A radiator valve's tailpiece screws into the radiator's G1/2 port and carries the water from the valve's body. Distances are from its radiator end. A pressed-on steel collar, passed over the thread, occupies 9.3 to 13.3 mm. It has a 20.9 mm bore from 11.4 to 12.4 mm and a 22.6 mm recess behind that. An 18.4 x 2.7 O-ring lies against the collar's floor at 11.4 mm. The body's end face is at 28 mm, with a socket 20.5 mm wide and 5.5 mm deep beyond it, to be sealed by a 17 x 2 O-ring. A union nut, put on from the radiator end, has a 22.7 mm hole and pulls at 24.5 mm with 8.9 kN. The fitter applies 30 N·m with a 12 mm hexagon key from the body's end, which loads the collar with 8.4 kN. Water is at 10 bar and 110 °C. Make 100,000 yearly.

Every diameter from the thread to the shoulder must pass the nut's 22.7 mm hole, so the steps grow towards the body. Thread crests are 20.8 mm, the collar's seat 20.95 mm for a 0.05 mm press fit, and the bead that backs the collar 22.5 mm. Then a 24.3 mm shoulder takes the nut.

It is turned from CW617N bar and nickel plated. An 18.4 mm waist holds the radiator O-ring, its upper wall flush with the collar's floor. With a 15 mm bore the waist has 89 mm² of metal, so 8.4 kN gives 94 MPa.

The nose is 20.4 mm across and 5.2 mm long. Its 17.3 mm groove squeezes the ring by 20%. The key's socket, 12.1 mm across flats, is broached 12 mm deep from that end and opens into the wider bore, which gives the chips room. Forty-two notches in the thread's crests grip hemp or tape if a fitter adds it.

The model, in CadQuery:

```python
"""Tailpiece."""

from math import ceil, copysign, radians, sqrt, tan
import cadquery as cq

G12 = 20.955
G_PITCH = 1.814
G_DEPTH = 0.64 * G_PITCH
G_ANGLE = 55
G_CHAMFER = 1.2
G_ROOT = 0.3  # the rounded root and crest of the tail's thread are flats
CREST_UNDER = 0.15
UNION_RING = (17, 2)
WIDE_GROOVE = 2.6
GROOVE_LAND = 1.2
PLAY = 0.1
AXIS_HEIGHT = 54
SPIGOT_FACE = 26
SOCKET_D = 20.5
NUT_Z = 21.5
NUT_FLANGE = 3
TAIL_THREAD, THREAD_START, SHANK_D = 8, -1.5, 21.5
NOTCHES, NOTCH_DEPTH, NOTCH_START = 42, 0.35, 2  # in the crests, to grip hemp or tape
COLLAR_Z = 9.3
COLLAR_HEIGHT = 4
COLLAR_BORE, COLLAR_GRIP, COLLAR_LEAD = 20.9, 0.05, 0.2  # it passes the thread, and is pressed on with retaining compound
BEAD_D = 22.5
BEAD_HEIGHT = 0.9
CUP_DEPTH = 2.1
WAIST_D = 18.4
SHOULDER_D, NOSE_LENGTH, TAIL_BORE = 24.3, 5.2, 15
KEY_AF, KEY_LENGTH = 12.1, 12  # socket for an ISO 2936 key of 12


def revolved(contour):
    """Revolves a list of (diameter, z) about z."""
    points = [(d / 2, z) for d, z in contour]
    outline = [(0, points[0][1]), *points, (0, points[-1][1])]
    return cq.Workplane("XZ").polyline(outline).close().revolve(360, (0, 0), (0, 1))


def hexagon(across_flats, z0, z1):
    flat, corner = across_flats / 2, across_flats / sqrt(3)
    return (
        cq.Workplane("XY", origin=(0, 0, z0))
        .polyline([(corner, 0), (corner / 2, flat), (-corner / 2, flat),
                   (-corner, 0), (-corner / 2, -flat), (corner / 2, -flat)])
        .close()
        .extrude(z1 - z0)
    )


def thread_groove(root_d, depth, root, pitch, angle, z0, z1):
    """The turns of a thread's groove, from z0 until it is clear of z1. An inside thread has a negative depth."""
    floor, rise = root_d / 2, depth + copysign(0.05, depth)
    mouth = root / 2 + abs(rise) * tan(radians(angle / 2))
    turn = (
        cq.Workplane("XZ")
        .polyline([(floor, root / 2), (floor, -root / 2), (floor + rise, -mouth), (floor + rise, mouth)])
        .close()
        .sweep(cq.Wire.makeHelix(pitch, pitch, floor), isFrenet=True)
    )
    return [turn.translate((0, 0, z0 + k * pitch)) for k in range(ceil((z1 - z0) / pitch + 0.5))]


UNION_Z, SHOULDER_Z = AXIS_HEIGHT - SPIGOT_FACE, NUT_Z + NUT_FLANGE
TAIL_LENGTH, NOSE_D = UNION_Z + NOSE_LENGTH, SOCKET_D - PLAY
CUP_Z, COLLAR_TOP, TAIL_CREST = COLLAR_Z + CUP_DEPTH, COLLAR_Z + COLLAR_HEIGHT, G12 - CREST_UNDER
BEAD_Z, COLLAR_SEAT = COLLAR_TOP - BEAD_HEIGHT, COLLAR_BORE + COLLAR_GRIP
WAIST = [(WAIST_D, TAIL_THREAD), (WAIST_D, CUP_Z)]  # its upper wall is the inner part of the cup's floor
SHANK = [(SHANK_D, COLLAR_TOP), (SHANK_D, SHOULDER_Z)]
GROOVE_D, GROOVE_Z = UNION_RING[0] + 0.3, UNION_Z + GROOVE_LAND
UNION_GROOVE = [(GROOVE_D, GROOVE_Z), (GROOVE_D, GROOVE_Z + WIDE_GROOVE)]
TAIL_FRONT = [(G12 - 2 * G_CHAMFER, 0), (TAIL_CREST, G_CHAMFER), (TAIL_CREST, TAIL_THREAD), *WAIST,
              (TAIL_CREST, CUP_Z), (COLLAR_SEAT, CUP_Z + COLLAR_LEAD), (COLLAR_SEAT, BEAD_Z), (BEAD_D, BEAD_Z),
              (BEAD_D, COLLAR_TOP), *SHANK, (SHOULDER_D, SHOULDER_Z), (SHOULDER_D, UNION_Z)]
TAIL_NOSE = [(NOSE_D, UNION_Z), (NOSE_D, GROOVE_Z), *UNION_GROOVE, (NOSE_D, GROOVE_Z + WIDE_GROOVE),
             (NOSE_D, TAIL_LENGTH - 0.7), (NOSE_D - 0.8, TAIL_LENGTH)]
TAIL_INSIDE = [(TAIL_BORE + 1, 0), (TAIL_BORE, 0.5), (TAIL_BORE, TAIL_LENGTH - KEY_LENGTH - 1), (KEY_AF, TAIL_LENGTH - KEY_LENGTH)]
KEY_MOUTH = [(TAIL_BORE, TAIL_LENGTH), (KEY_AF, TAIL_LENGTH - 0.7)]

tail = revolved(TAIL_FRONT + TAIL_NOSE)
for turn in thread_groove(G12 - 2 * G_DEPTH, G_DEPTH, G_ROOT, G_PITCH, G_ANGLE, THREAD_START, TAIL_THREAD):
    tail = tail.cut(turn)

notch = (
    cq.Workplane("XY", origin=(0, 0, NOTCH_START))
    .polyline([(0, 0), (0.5, -0.5), (0.5, 0.5)])
    .close()
    .extrude(TAIL_THREAD - NOTCH_START + 0.5)
    .val()
)
notches = (
    cq.Workplane("XY")
    .polarArray(TAIL_CREST / 2 - NOTCH_DEPTH, 0, 360, NOTCHES)
    .eachpoint(lambda loc: notch.moved(loc))
)

tail = tail.cut(notches).cut(revolved(TAIL_INSIDE)).cut(revolved(KEY_MOUTH))
tail = tail.cut(hexagon(KEY_AF, 0, TAIL_LENGTH))

result = tail
```
